- Front cross-piece of a 3.5 inch drive tray: joins the rails, carries the lever, shields, passes air. 500,000 a year.
- Datum, mm: face's left edge (x), front face (y), mid-height (z). Rails lap at x 0.1 and 104.3; the left steps to 1.2 below z −2. Drive from y 25.5.
- Lever pin: Ø3, Ø2.2 below z −11.9, at x 99.5, y 9.2, 225 N; ends within 0.2 of z ±12.7. Claws, 1.8 thick, sweep out at z −5.9 and 7.9.
- Contact strip on y 18.2: eight 5.3 fingers above and below, from x 14 at 10.9 pitch, arching out over y 10.9–18.2; Ø1.5 holes at x 46.7, 57.6, 68.5 and 79.4, z ±9.9.
- Housing (x, z): Ø2 pegs (34.15, ±4.07), (90.55, −4.07); Ø2.8 (90.55, 4.07); posts 3.5×2 (41.2, ±8.3), 1.4×2.6 (8, ±7.6); barbs x 4.05 and 19.45, y 12.3.
- Ø4 spring seats at (20.1, 4.4). Light pipes pass x 0.2–1.7, z −0.1–5.7.
- Air holes at most 5.

One folded sheet can be wall, shield and pivot bracket together, so I make a C-section in 0.8 mm DC01 from a progressive die, zinc-plated after welding. The wall stands at y 18.2 to 19 and the flanges run forward at z ±12.7.

At the pin each flange grows an ear forward to y 6.1, which keeps 1 mm of steel in front of the countersink, and 0.66 mm at the ear's slanted corner. Half of 225 N on the pin's 2.2 mm lower end, over 0.34 mm of straight hole, gives about 150 MPa, close to yield; to be tested.

The vents are hexagons 3.75 mm across flats, 4.2 across corners. At 4.7 pitch the webs are 0.95 mm, wider than the sheet is thick, so they punch cleanly. One slot lies beside the hole for the housing's lower post. It starts at x 44, which leaves a 0.9 mm web between them; from x 43 it would run into the hole, and together they would be 6 mm wide, over the limit of 5.

Lips at the flange ends, a tab on the left and a rim on the right give the rails faces to weld to. They stop short of the claws' paths. Half-sheared 2 mm pegs locate the rails before welding.

The part in FreeCAD (millimetres):

```python
"""Front channel."""

import FreeCAD as App
import Part
from FreeCAD import Vector
import math

T, BEND_R = 0.8, 0.5
CORNER = T / 2
SHEAR_H = 0.48                  # half-sheared pegs
CLOSE_STAKE, WIDE_STAKE = (0.1, 1), (0.5, 1.2)
SEAT_W = 101.9                  # between the screw dimples in the two rails
DIMPLE_H = 0.6
CLAWS_Z = (-5.9, 7.9)
CLAW_SLOT_W = 2.8
CLAW_SLOTS_Z = [(z - CLAW_SLOT_W / 2, z + CLAW_SLOT_W / 2) for z in CLAWS_Z]
LEFT, RIGHT = 0.1, 104.3        # the faces that the rails lap on
FLANGE_Z, FLANGE_Y, WALL_BACK = 12.7, 8.6, 19
WALL_Y = WALL_BACK - T
WALL_LEFT, WALL_RIGHT = 3.2, 102.4
EAR_X, EAR_Y = 98.7, 6.1
LIP_BACK, LEFT_LIP_Z, RIGHT_LIP_Z = 16.6, 6.4, CLAW_SLOTS_Z[1][1]
LEFT_TAB_Z, LEFT_TAB_Y = (-10.4, -3.8), 25
RIM_Z, RIM_Y = (-4.2, 6.2), 12                  # weld tab between the claws
LEFT_WINGS_Z, RIGHT_WINGS_Z = ((-2.8, -0.4), (6, 10.4)), ((-10.4, -5.2), (7.2, 10.4))     # the wall runs on to the rails
WING_GAP = 0.1
DOWEL_D = 2
LEFT_DOWELS, RIGHT_DOWELS = ((22.3, -7),), ((14.8, -1.5), (14.8, 3.5))      # y, z
WINDOW_W, WINDOW_Y, WINDOW_Z = 5.8, 10.3, 11.3
SNAP_Y, SNAP_WINDOWS = 12.2, ((2.4, 5.7, 2.1), (16.4, 22.5, 1.5))   # from x, to x, length
HEX_AF, HEX_PITCH, HEX_X, HEX_LIMIT = 3.75, 4.7, 41.2, 8.6
HEX_ROW = HEX_PITCH * math.sin(math.radians(60))
WALL_FIELD = (14, 98)
SLOT_X, SLOT_Z = (44, 45.3), (-6, -4.6)         # the slot's top, and the cut-off cell above it
STRIP_X = RIGHT - SEAT_W - 2 * DIMPLE_H         # the left rail's face toward the drive
FOIL = 0.1
FINGER_PITCH = 10.9
FINGER_X = 14
FINGER_COUNT = 8
FINGERS_X = [FINGER_X + i * FINGER_PITCH for i in range(FINGER_COUNT)]
ROOT_Z = 9.9
ROOT_D = 1.4
ROOT_HEAD_D = 2
ROOTS = [(x, z) for x in FINGERS_X[3:7] for z in (ROOT_Z, -ROOT_Z)]     # pegs staked over the contact strip; the housing clamps it at the other fingers
SIDE_WALL = 1.4
SEAT_Y = WALL_Y - FOIL
PARTITION = (7.3, 8.7)
STOP_W = 3.5
STOP_H = 2
STOP_Z = 8.3
LUG_H = 2.6
LUG_Z = 7.6
PEG_D = 2.8
PEG_CELL = (10, 1)
POST_PLAY = 0.15
PLATE_STAKE_D, STAKE_CELLS = 2, ((-2, 1), (-2, -1), (10, -1))       # the housing's 2 mm pegs, heat-staked
PLATE_FITS = (CLOSE_STAKE, CLOSE_STAKE, WIDE_STAKE)
BUTTON_X = 20.1
RETURN_Z = 4.4
RETURN_CELL = (-5, 1)
RETURN_PEG_D = 3
PIVOT = (99.5, 9.2)
BORE_D = 3.1
PIN_HEAD_D = 4.2
SINK_ANGLE = 100
NECK_HOLE = 2.3
PIN_TAIL_D = 3.4


def span(x0, x1, y0, y1, z0, z1):
    """A box between limits."""
    return Part.makeBox(x1 - x0, y1 - y0, z1 - z0, Vector(x0, y0, z0))


def rounded(solids, way):
    """Solids with their edges along one direction rounded."""
    return [
        solid.makeFillet(
            CORNER,
            [edge for edge in solid.Edges if abs(edge.tangentAt(edge.FirstParameter).dot(way)) > 0.99],
        )
        for solid in solids
    ]


def sheet(a, b, c, way):
    """A sheet with one square bend, from the centre line of its section."""
    u, v = (a - b).normalize(), (c - b).normalize()
    centre = b + (u + v) * (BEND_R + T / 2)
    middle = (u + v).normalize()
    outer, inner = BEND_R + T, BEND_R
    edges = [
        Part.LineSegment(a - v * (T / 2), centre - v * outer),
        Part.Arc(centre - v * outer, centre - middle * outer, centre - u * outer),
        Part.LineSegment(centre - u * outer, c - u * (T / 2)),
        Part.LineSegment(c - u * (T / 2), c + u * (T / 2)),
        Part.LineSegment(c + u * (T / 2), centre - u * inner),
        Part.Arc(centre - u * inner, centre - middle * inner, centre - v * inner),
        Part.LineSegment(centre - v * inner, a + v * (T / 2)),
        Part.LineSegment(a + v * (T / 2), a - v * (T / 2)),
    ]
    return Part.Face(Part.Wire([edge.toShape() for edge in edges])).extrude(way)


def cell(column, row):
    return HEX_X + (column + row % 2 / 2) * HEX_PITCH, row * HEX_ROW


def honeycomb(field):
    """Vents between two limits of x, with lands at posts, pegs and stakes, and a slot beside the lower post."""
    lands = {(0, 2), (0, -2), (1, -2), PEG_CELL, RETURN_CELL, *STAKE_CELLS}
    cells = [cell(i, row) for row in range(-2, 3) for i in range(-8, 15) if (i, row) not in lands]
    r = HEX_AF / math.sqrt(3)
    corners = [Vector(r * math.sin(math.radians(a)), 0, r * math.cos(math.radians(a))) for a in range(0, 360, 60)]
    hexagon = Part.Face(Part.makePolygon([*corners, corners[0]])).extrude(Vector(0, T, 0))
    hexagons = Part.makeCompound(
        [hexagon.translated(Vector(x, WALL_Y, z)) for x, z in cells if field[0] < x < field[1]]
    )
    vents = hexagons.common(span(0, RIGHT, WALL_Y, WALL_BACK, -HEX_LIMIT, HEX_LIMIT))
    vents = vents.cut(span(HEX_X, HEX_X + HEX_PITCH, WALL_Y, WALL_BACK, -HEX_LIMIT, SLOT_Z[1]))
    return vents.Solids + [span(*SLOT_X, WALL_Y, WALL_BACK, -HEX_LIMIT, SLOT_Z[0])]


def post_holes():
    """Where the housing's posts and lugs pass through finger strip and wall."""
    holes = []
    for x, z, w, h in (
        (HEX_X, STOP_Z, STOP_W + 2 * POST_PLAY, STOP_H + 2 * POST_PLAY),
        (sum(PARTITION) / 2, LUG_Z, SIDE_WALL + 2 * POST_PLAY, LUG_H + 2 * POST_PLAY),
    ):
        for mid in (-z, z):
            holes.append(span(x - w / 2, x + w / 2, WALL_Y, WALL_BACK, mid - h / 2, mid + h / 2))
    return holes


def half_shears(body, points, way, d, height=SHEAR_H):
    """Pegs pushed out of the sheet's face, each with a pit behind it."""
    for point in points:
        peg = Part.makeCylinder(d / 2, height, point, way)
        pit = Part.makeCylinder(d / 2, SHEAR_H, point - way * T, way)
        body = body.fuse(peg).cut(pit)
    return body


def sink_hole(body, point, way, d, sink_d, angle):
    """A countersunk hole through the sheet."""
    depth = sink_d / 2 / math.tan(math.radians(angle / 2))
    hole = Part.makeCylinder(d / 2, T, point, way * -1)
    sink = Part.makeCone(sink_d / 2, 0, depth, point, way * -1)
    return body.cut(hole).cut(sink)


staked = True

mid_z, mid_y = FLANGE_Z - T / 2, WALL_BACK - T / 2

# upper half of the wall, and its flange
channel = sheet(
    Vector(WALL_LEFT, mid_y, 0),
    Vector(WALL_LEFT, mid_y, mid_z),
    Vector(WALL_LEFT, FLANGE_Y, mid_z),
    Vector(WALL_RIGHT - WALL_LEFT, 0, 0),
)

# ear for the pivot
ear = [(EAR_X - FLANGE_Y + EAR_Y, FLANGE_Y), (EAR_X, EAR_Y), (WALL_RIGHT, EAR_Y), (WALL_RIGHT, FLANGE_Y)]
ear = [Vector(x, y, FLANGE_Z - T) for x, y in ear]
channel = channel.fuse(Part.Face(Part.makePolygon([*ear, ear[0]])).extrude(Vector(0, 0, T)))

# lips at the flange's ends
for root, x, z, y in ((WALL_LEFT, LEFT + T / 2, LEFT_LIP_Z, FLANGE_Y), (WALL_RIGHT, RIGHT - T / 2, RIGHT_LIP_Z, EAR_Y)):
    lip = sheet(
        Vector(root, LIP_BACK, mid_z),
        Vector(x, LIP_BACK, mid_z),
        Vector(x, LIP_BACK, z),
        Vector(0, y - LIP_BACK, 0),
    )
    channel = channel.fuse(lip)

# for fingers and barbs
z0 = WINDOW_Z + CORNER
windows = [
    span(x - WINDOW_W / 2, x + WINDOW_W / 2, WINDOW_Y, WALL_BACK + CORNER, z0, z0 + 2 * T)
    for x in FINGERS_X
]
for x0, x1, length in SNAP_WINDOWS:
    windows.append(span(x0, x1, SNAP_Y, SNAP_Y + length, z0, z0 + 2 * T))
windows = windows[0].multiFuse(windows[1:]).removeSplitter()
channel = channel.cut(rounded(windows.Solids, Vector(0, 0, 1)))

# the fingers' windows run round into the wall
windows = [
    span(x - WINDOW_W / 2, x + WINDOW_W / 2, WALL_BACK - 2 * T, WALL_BACK, WINDOW_Z, WINDOW_Z + 2 * T)
    for x in FINGERS_X
]
channel = channel.cut(rounded(windows, Vector(0, 1, 0)))

channel = channel.fuse(channel.mirror(Vector(0, 0, 0), Vector(0, 0, 1)))      # the lower flange is like the upper

for up, hole, sink in ((1, BORE_D, PIN_HEAD_D), (-1, NECK_HOLE, PIN_TAIL_D)):
    channel = sink_hole(channel, Vector(*PIVOT, up * FLANGE_Z), Vector(0, 0, up), hole, sink, SINK_ANGLE)

# weld tab and rim
for root, x, y, (z0, z1) in ((WALL_LEFT, STRIP_X + T / 2, LEFT_TAB_Y, LEFT_TAB_Z), (WALL_RIGHT, RIGHT - T / 2, RIM_Y, RIM_Z)):
    tab = sheet(Vector(root, mid_y, z0), Vector(x, mid_y, z0), Vector(x, y, z0), Vector(0, 0, z1 - z0))
    channel = channel.fuse(tab)

# wings
for z in LEFT_WINGS_Z:
    channel = channel.fuse(span(LEFT + WING_GAP, WALL_LEFT, WALL_Y, WALL_BACK, *z))
for z in RIGHT_WINGS_Z:
    channel = channel.fuse(span(WALL_RIGHT, RIGHT - WING_GAP, WALL_Y, WALL_BACK, *z))

vents = rounded(honeycomb(WALL_FIELD) + post_holes(), Vector(0, 1, 0))
x, z = cell(*PEG_CELL)
peg_hole = Part.makeCylinder(PEG_D / 2 + POST_PLAY, T, Vector(x, WALL_Y, z), Vector(0, 1, 0))
channel = channel.cut(vents).cut(peg_hole)

for place, (play, flare) in zip(STAKE_CELLS, PLATE_FITS):
    x, z = cell(*place)
    channel = sink_hole(channel, Vector(x, WALL_BACK, z), Vector(0, 1, 0), PLATE_STAKE_D + play, PLATE_STAKE_D + flare, 90)

channel = half_shears(channel, [Vector(STRIP_X, y, z) for y, z in LEFT_DOWELS], Vector(-1, 0, 0), DOWEL_D)
channel = half_shears(channel, [Vector(RIGHT, y, z) for y, z in RIGHT_DOWELS], Vector(1, 0, 0), DOWEL_D)
channel = half_shears(channel, [Vector(BUTTON_X, WALL_Y, RETURN_Z)], Vector(0, -1, 0), RETURN_PEG_D)
channel = half_shears(channel, [Vector(x, WALL_Y, z) for x, z in ROOTS], Vector(0, -1, 0), ROOT_D, FOIL if staked else SHEAR_H)
if staked:
    head_h = (SHEAR_H - FOIL) * (ROOT_D / ROOT_HEAD_D) ** 2
    for x, z in ROOTS:
        channel = channel.fuse(Part.makeCylinder(ROOT_HEAD_D / 2, head_h, Vector(x, SEAT_Y, z), Vector(0, -1, 0)))

result = channel.removeSplitter()
Part.show(result)
```
